- Job: carries the hip bearing and the drive of a tabletop walking demonstrator on the side of a pelvis.
- Datum: centre of the mounting drum, u forward, v up; depth from the back face.
- Drum behind: 70 mm across, M4 thread at (0, 0), 4 mm dowels at (±28, 0) standing out 4.5 mm.
- Hip journal, 11.7 mm, turns at (−11, −9).
- Pinion journal, 9.6 mm, turns at (−25.8, −185.1).
- Drive bracket behind, its front edge at u −11, from v −72 down: M3 screws come from behind at (−24, −95) and (−24, −155), a 9.8 mm peg at (−24, −165). A 2.5 mm cable tie passes through at (−24, −125).
- Moving parts begin 8.4 mm in front of the back face, except the thigh's posts: 100 mm and more from the hip axis, they swing through the bar's own depth and stop against the bracket's front edge.
- Load: 32 N along u at (−66.5, −187.6), through the bracket.
- Indoors; 5 a year.

Everything here lies in one plane, so I print a flat PLA plate on its back, with the layers running along the bar. A 70 mm disc covers the drum and a 22 mm bar runs down from its rear edge.

The thickness is 8 mm, just inside the moving parts. The weakest section is the root of the bar, where it leaves the disc at v −32.5: 32 N × 155 mm = 5.0 N m on 645 mm³ gives 7.7 MPa. Even three times that in the sharp corner there, 23 MPa, is under half of PLA's 50 MPa. The 10 mm hole at v −65, above the bracket, sees 3.9 N m on 585 mm³, or 6.7 MPa.

Six 10 mm holes stand 20 mm apart. The fourth takes the tie and the sixth the peg; the others stay open. The centre screw must not stand proud, so it sits in a 14 mm counterbore over a 2.6 mm floor. That leaves 1.2 mm of wall to the hip bore. Printed holes come out small, so the 12 mm hip bore and the 4.1 mm dowel holes are drilled in one jig. The holes for the brass inserts stop 1.4 mm short of the front.

The part in CadQuery (millimetres):

```python
"""Frame bar."""

from math import cos, radians, sin, sqrt

import cadquery as cq

LEAD_IN = 0.4  # chamfer on bores and edges
M4_CLEAR = 4.5
M3_INSERT_D = 4
PITCH = 20
DISC_D, FRAME_T = 70, 8  # thickness
BAR_W, BAR_END = 22, -203
FRAME_HOLE_D, FIRST_HOLE = 10, -65
ROW_U = (BAR_W - DISC_D) / 2
ROW = [(ROW_U, FIRST_HOLE - k * PITCH) for k in range(8)]
HIP_UV, AXLE_UV = (-11, -9), (-66.5, -187.6)
CENTRE_D, CENTRE_FLOOR = 14, 2.6
DOWELS = [(-28, 0), (28, 0)]
DOWEL_OUT = 4.5
DOWEL_HOLE_D = 4.1
DOWEL_HOLE_L = DOWEL_OUT + 0.5
BRACKET_SCREWS = [(ROW_U, FIRST_HOLE - k * PITCH) for k in (1.5, 4.5)]
FRAME_INSERT_HOLE_L = 6.6
CENTRES = 40.8
HIP_BORE = 12
FRAME_TILT = 2.5
CRANK_ANGLE = 6


def polar(point, radius, angle):
    return point[0] + radius * cos(radians(angle)), point[1] + radius * sin(radians(angle))


PINION_HOLE = polar(AXLE_UV, CENTRES, CRANK_ANGLE - FRAME_TILT)
DISC_R = DISC_D / 2
BAR_INNER = BAR_W - DISC_R  # the bar's side that runs into the disc

frame = (
    cq.Workplane("XY")
    .moveTo(-DISC_R, 0)
    .lineTo(-DISC_R, BAR_END)
    .lineTo(BAR_INNER, BAR_END)
    .lineTo(BAR_INNER, -sqrt(DISC_R**2 - BAR_INNER**2))
    .threePointArc((DISC_R, 0), (-DISC_R, 0))
    .close()
    .pushPoints(ROW[:6] + [PINION_HOLE])
    .circle(FRAME_HOLE_D / 2)
    .pushPoints([HIP_UV])
    .circle(HIP_BORE / 2)
    .extrude(FRAME_T)
)
frame = (
    frame.faces(">Z")
    .workplane(origin=(0, 0, FRAME_T))
    .cboreHole(M4_CLEAR, CENTRE_D, FRAME_T - CENTRE_FLOOR)
)
frame = frame.cut(
    cq.Workplane("XY").pushPoints(DOWELS).circle(DOWEL_HOLE_D / 2).extrude(DOWEL_HOLE_L)
)
frame = frame.faces("<Z or >Z").edges().chamfer(LEAD_IN)
frame = frame.cut(
    cq.Workplane("XY").pushPoints(BRACKET_SCREWS).circle(M3_INSERT_D / 2).extrude(FRAME_INSERT_HOLE_L)
)

result = frame
```
